On a robot's elbow a cable conduit passes over the wrist motors and ends there. This part holds the conduit's end and keeps spatter off the motors. Datum: the midpoint of two M6 threads, 36 mm apart fore and aft, on a side pad of the housing, 62 long, and the pad's face; mm.

- Conduit clamp: its foot lies 35 above the datum, centred 118 rearward and 36 inward. It takes two M5 screws, 24 either side of its centre, across the arm; their nuts are welded under the sheet.
- The housing's top is 30 above; its side wall lies 30 inward.
- A socket plate on that wall stands 11 to 15 inward; its upper edge lies 37 below.
- The nearest motor begins 38 rearward, lies 45 to 145 inward, and its top is 21 above. Cover at least 100 of its length, and the gap to the next motor, which starts 160 inward.
- The conduit pulls with up to 100 N.
- Forty a year.

The clamp's foot fixes the height of a roof, and the pad calls for an upright side, so I fold both from one 2 mm sheet of DC01, a soft steel that bends cleanly. The roof's top lies 35 mm above the datum. Its underside clears the housing by 3 mm and the motor by 12.

The sheet is 200 mm long, from 40 mm ahead of the datum to 160 behind, which covers 122 mm of the motor. The roof runs 198 mm inward of the pad's face, past the gap between the motors.

The side is 70 mm high. A 100 N pull upward, 37 mm inward, bends it over the 62 mm pad with about 90 MPa. Its lower edge would flutter, so a 26 mm lip is folded inward there; it stops 6 mm short of the housing's wall, and lies 2 mm above the socket plate. Two 6.6 mm holes take the pad's screws and two 5.5 mm holes the clamp's. An M5 nut, 4.7 mm high, is welded under each of the clamp's holes, and clears the motor's top by 7 mm.

The model, in FreeCAD:

```python
"""Canopy. The origin is the middle of the side's outer face, with x forward, y up and z inward; the brief's datum lies at (60, 0, 2).

CANOPY_PLACE and END_CLIP are given in the housing's frame, with x outward, y rearward and z up; there the datum lies at (140, -48, 372).
"""

import math
import FreeCAD as App
import Part
from FreeCAD import Vector

X, Y, Z = Vector(1, 0, 0), Vector(0, 1, 0), Vector(0, 0, 1)
FLIP = App.Placement(Vector(0, 0, 0), App.Rotation(X, 180))


def frame(origin, z, x):
    return App.Placement(Vector(*origin), App.Rotation(x, z.cross(x), z, "ZXY"))


def grid(place, xs, ys):
    return [place * App.Placement(Vector(x, y, 0), App.Rotation()) for x in xs for y in ys]


def both(value):
    return (-value, value)


CLEAR = {5: 5.5, 6: 6.6}

# A strip along x with a leg on either edge
length, width, legs, t, r = 200, 70, (26, 200), 2, 2
half = width / 2
flat = half - t - r

CANOPY_X = 140
CANOPY_PLACE = frame((CANOPY_X + t, 12, 372), -X, -Y)
END_CLIP = frame((104, 70, 407), Z, Y)


def bend(s, radius):
    """A quarter circle between the strip and the leg on side s."""
    y, z = s * flat, t + r
    k = radius * math.sqrt(0.5)
    return Part.Arc(
        Vector(-length / 2, y + s * radius, z),
        Vector(-length / 2, y + s * k, z - k),
        Vector(-length / 2, y, z - radius),
    ).toShape()


def side(s, leg):
    """The edges of the leg on side s, from the strip's outer face round to its inner face."""
    ends = Part.makePolygon([
        Vector(-length / 2, s * half, r + t),
        Vector(-length / 2, s * half, leg),
        Vector(-length / 2, s * (half - t), leg),
        Vector(-length / 2, s * (half - t), r + t),
    ])
    return [bend(s, r + t), *ends.Edges, bend(s, r)]


def drill(shape, places, d):
    """Equal holes through the sheet; each place lies on the face, with z out of the metal."""
    return shape.cut([
        Part.makeCylinder(d / 2, 3 * t, place.multVec(Vector(0, 0, -2 * t)), place.Rotation.multVec(Z))
        for place in places
    ])


outer = Part.makeLine(Vector(-length / 2, -flat, 0), Vector(-length / 2, flat, 0))
inner = Part.makeLine(Vector(-length / 2, flat, t), Vector(-length / 2, -flat, t))
profile = Part.Face(Part.Wire([outer, *side(1, legs[1]), inner, *side(-1, legs[0])[::-1]]))
piece = profile.extrude(Vector(length, 0, 0))

# screw holes
piece = drill(piece, grid(FLIP, (42, 78), [0]), CLEAR[6])
# clamp screws
piece = drill(piece, grid(CANOPY_PLACE.inverse() * END_CLIP, [0], both(24)), CLEAR[5])

result = piece
Part.show(result)
```
